- Sits between the two ball bearings of a small outrunner motor and turns with the shaft at up to 49,400 rpm.
- Datum: the motor's mounting face, on its axis.
- Bearings, 4 × 9 × 4: inner faces at z = 6 and 10.5, against shoulders in the housing. Inner rings are 5.6 outside; outer rings begin at 6.
- Housing bore between the shoulders: 8.
- Shaft: 3.99, slid in by hand after the spacer is already shut in; its end has a 0.3 chamfer.
- A screw in the shaft's end clamps both inner rings through the spacer with about 700 N. That pull must stay off the balls.
- 6,000 a year.

Length is what matters here: if the spacer differs from the distance between the shoulders, the screw's pull goes through the balls. The height of each shoulder is held to ±0.02 mm. With a single spacer length of 4.5 mm, held to the same limit, these three would at worst add up to a difference of 0.06 mm, while the end play of two bearings this small takes up only some 0.04 mm. So the spacer is turned in five lengths, from 4.46 to 4.54 mm in steps of 0.02 mm, each held to ±0.01 mm. The distance between the shoulders, which can also be anything from 4.46 to 4.54 mm, is measured in each housing before the bearings go in, and the nearest length is picked. It is off by 0.01 + 0.01 = 0.02 mm at most, which the end play takes up. The five look alike, so each length is kept in its own marked box. The model below draws the middle one; `SPACER_LENGTH` sets another.

The ends are 5.6 mm across, so they touch the inner rings only. Over that face the clamp load is 700 / 11.4 = 61 MPa, light work for 7075-T6, which also adds little spinning mass.

Between the ends the body grows to 7.6 mm, leaving 0.2 mm a side in the housing. That keeps the loose spacer nearly central until the shaft arrives. The bore is 4.1 mm, and the shaft's chamfer picks up what offset remains. Steps 0.5 mm long keep the wide part off the bearings' outer rings and shields.

CAD program (OpenSCAD, mm):

```openscad
// Bearing spacer.

$fn = 96;

BEARING_W = 4;
BEARING_INNER = 5.6;
BEARING_Z = [2, 10.5];
SPACER_LENGTHS = [4.46, 4.48, 4.5, 4.52, 4.54]; // each plus or minus 0.01; the one nearest to the measured distance between the housing's shoulders goes in
SPACER_LENGTH = SPACER_LENGTHS[2]; // the one drawn
SPACER_Z = [BEARING_Z[0] + BEARING_W, BEARING_Z[0] + BEARING_W + SPACER_LENGTH];
SPACER_D = 7.6; // the housing's bore keeps it in line until the shaft is in
SPACER_BORE = 4.1;
SPACER_STEP = 0.5;

// From the top down; its ends touch the inner rings only.
function spacer_outside() =
    let (low = SPACER_Z[0], high = SPACER_Z[1], end = BEARING_INNER / 2, r = SPACER_D / 2)
    [
        [end, high],
        [end, high - SPACER_STEP],
        [r, high - SPACER_STEP],
        [r, low + SPACER_STEP],
        [end, low + SPACER_STEP],
        [end, low]
    ];

module spacer() {
    rotate_extrude()
        polygon(concat(spacer_outside(), [for (z = SPACER_Z) [SPACER_BORE / 2, z]]));
}

spacer();
```
